Water poured into a battery cell's filler must reach the acid, while charging gas must not come up the same way. This part is the passage between. Measure downward from the shoulder under the filler.
- The filler's ABS spout is 10 mm long, 11.8 mm across at the shoulder and narrower below.
- From 18 to 30 mm down, the passage runs through a hub whose narrowest bore is 14.2 mm.
- Acid stands at 69 mm when full, and may fall to 96 mm before topping up. The lower end must stay covered.
- A perforated guard sheet lies at 122.5 mm; leave a free way out above it.
- No load but its own weight.

Nothing here changes along the length, so I saw the part from extruded tube and need no mould. ABS bears the acid and cements to the spout, which is ABS too.

The tube is 14 mm across with a 1 mm wall. Its 12 mm bore slips over the 11.8 mm spout with 0.1 mm a side for cement, and its outside passes the hub with 0.1 mm a side at the narrowest place.

A length of 110 mm puts the end 41 mm under the full level and still 14 mm under the lowest one. The acid therefore closes the tube, and the gas above it must find another way out. Below the end, 12.5 mm remains above the guard sheet for water to spread.

The part in build123d (millimetres):

```python
"""Dip tube. Ends under the acid, so that gas cannot leave through the filler"""

from math import radians, tan
from build123d import *

DRAFT = 1
DIP_D, DIP_T, DIP_H = 14, 1, 110
ON_BASE = (Align.CENTER, Align.CENTER, Align.MIN)


def lean(height, angle=DRAFT):
    """How far a drafted wall moves in over its height."""
    return abs(height) * tan(radians(angle))


def boss(d, z, h, draft=DRAFT, at=((0, 0),), mode=Mode.ADD, end_d=None):
    """A round boss or hole, d across at z, that narrows over h (downward if negative)."""
    end_d = d - 2 * lean(h, draft) if end_d is None else end_d
    with Locations(*[Location((x, y, z), (180 if h < 0 else 0, 0, 0)) for x, y in at]):
        if end_d == d:
            Cylinder(d / 2, abs(h), align=ON_BASE, mode=mode)
        else:
            Cone(d / 2, end_d / 2, abs(h), align=ON_BASE, mode=mode)


with BuildPart() as tube:
    boss(DIP_D, 0, -DIP_H, 0)
    Hole(DIP_D / 2 - DIP_T)

result = tube.part
```
